Two small upright panels, one at each end of a toy robot, must swing in step and stay parallel. They are 0.7 mm thick, with their middle planes 101.5 mm apart, and a bar has to join them. Each has a right-angled V slot, 0.9 mm wide, with arms 2.7 mm long on the outside. The child pushes the bar through the rear opening of the robot into the front panel, then presses the rear panel on, without tools. The joints must have no end play. In walking the bar is pushed and pulled with up to 2 N, 14 times a second. It comes flat in the kit and is folded by the child; 200,000 are needed a year.

Buckling decides the section. A flat strip of 0.6 mm PET, 6.5 mm wide and 101 mm long, gives way at about 0.3 N. Folded along its middle to a right angle, the same strip has I = 0.6 x 3.25³/12 = 1.7 mm⁴ and holds about 4.5 N with hinged ends. The slots ask for the same V.

It is die-cut, and six cuts perforate the crease so that a child can fold it straight. The crease is left whole towards the ends.

Each end narrows to a tongue on both arms, with shoulders that stop against the panel. Behind the panel, barbs stand out 0.45 mm. Their steep backs wedge the panel against the shoulders and take up the end play. At the slot's end, 0.15 mm beyond the tongue, a barb's back stands 0.65 mm from the shoulder. At 0.72 mm, a 0.7 mm panel would keep 0.02 mm of play, and a thinner one more. So the prongs stay sprung in by 0.15 mm and hold panels of 0.67 to 0.73 mm tight. At 0.65 mm the barbs would only touch the panel, and at 0.75 mm they would no longer catch. Round the slots the panels' two 0.3 mm skins have no cloth between them, and the barbs could pinch them together to 0.6 mm; the panels' designer is asked to run the 0.1 mm cloth on round the slots. A slit runs 9 mm back from the panel along the ridge, so each prong is a slender spring and gives way with about 1% of strain as the barbs pass.

CAD program (CadQuery, mm):

```python
"""Long bar."""

import math
import cadquery as cq

SKIN, FABRIC = 0.3, 0.1  # the laminate: a woven polyester core, hot-bonded between two PET skins
FACE = FABRIC / 2 + SKIN  # from the laminate's middle to either face
SHEET = 2 * SKIN  # the bar's plain sheet, as thick as two skins
NEUTRAL = 0.5  # where the neutral fibre of a fold lies, in thicknesses
BARB, TONGUE_TIP = 0.45, 1.5  # how far a barb stands out; how far its tongue stands out of the slot
SHEET_DASH = (6.0, 0.6)  # length and width of the cuts that perforate a crease
LOBE_PITCH = 101.5
BAR_HALF, BAR_END, BAR_TONGUE = 3.25, 2.75, 1.9
BAR_SLIT = 9.0


def allowance(angle, thickness, radius):
    return math.radians(abs(angle)) * (radius + NEUTRAL * thickness)


QUARTER = allowance(90, SHEET, SHEET)
PIVOT = 2 * SHEET  # height of the fold's axis: inside radius and thickness


def prong(face, way, root, shoulder, barb, inner, slit):
    """Half of a tongue that goes through a panel whose near face is at face: from its shoulder round its tip into the slit.

    The steep back of the barb wedges the panel against the shoulder, so that the joint has no end play.
    The prong is drawn free; behind a 0.7 mm panel it stays sprung in by 0.15 mm.
    """
    behind = face + way * 2 * FACE
    return [
        (face - way * 0.02, shoulder),
        (face - way * 0.02, root),
        (behind - way * 0.12, root),
        (behind + way * 0.03, root + barb),
        (behind + way * 0.4, root + barb),
        (behind + way * TONGUE_TIP, root - 0.3),
        (behind + way * TONGUE_TIP, inner),
        (face - way * slit, inner),
    ]


def bar_panel():
    """One flat side of the V, from the edge of the fold outwards."""
    front, rear = FACE, LOBE_PITCH - FACE
    ends = [
        prong(face, way, BAR_TONGUE, BAR_END, BARB, QUARTER / 2 + 0.05, BAR_SLIT)
        for face, way in ((front, -1), (rear, 1))
    ]
    edge = [
        *ends[0][::-1],
        (front + 13, BAR_END),
        (front + 13, BAR_HALF),
        (rear - 13, BAR_HALF),
        (rear - 13, BAR_END),
        *ends[1],
    ]
    corners = [(front + BAR_SLIT, QUARTER / 2), *edge, (rear - BAR_SLIT, QUARTER / 2)]
    panel = cq.Workplane("XY").polyline(corners).close().extrude(SHEET)
    # round the tips of the tongues
    panel = panel.edges("|Z").edges("<X or >X").edges(">Y").fillet(0.4)
    return panel.edges("|Z").edges("<X or >X").edges("<Y").fillet(0.3)


def bar_fold():
    """The perforated quarter bend between the two panels."""
    y = -QUARTER / 2
    plane = cq.Workplane("XZ", origin=(LOBE_PITCH / 2, y, PIVOT))
    middle = SHEET / 2 - PIVOT
    bent = (
        plane.center(0, middle)
        .rect(LOBE_PITCH - 2 * (FACE + BAR_SLIT), SHEET)
        .revolve(90, (0, -middle), (1, -middle))
    )

    # the cuts that perforate it, with 22 mm of each end of the crease left whole
    length, wide = SHEET_DASH
    crease = LOBE_PITCH - 2 * FACE + 10
    run = crease - 2 * 22 - length
    gaps = round(run / (2 * length))
    sweep = 90 * wide / QUARTER
    dashes = (
        plane.pushPoints([(run * (k / gaps - 0.5), middle) for k in range(gaps + 1)])
        .rect(length, SHEET + 0.2)
        .revolve(sweep, (0, 0), (1, 0))
        .rotate((0, y, PIVOT), (1, y, PIVOT), 45 - sweep / 2)
    )
    return bent.cut(dashes)


def make_long_bar():
    """A V that keeps the two panels in step. X runs along it, from the middle plane of one panel to that of the other."""
    panel = bar_panel()
    base = panel.mirror("XZ")
    rise = PIVOT - QUARTER / 2
    upright = panel.rotate((0, 0, 0), (1, 0, 0), 90).translate((0, rise, rise))
    return bar_fold().union(base).union(upright)


result = make_long_bar()
```
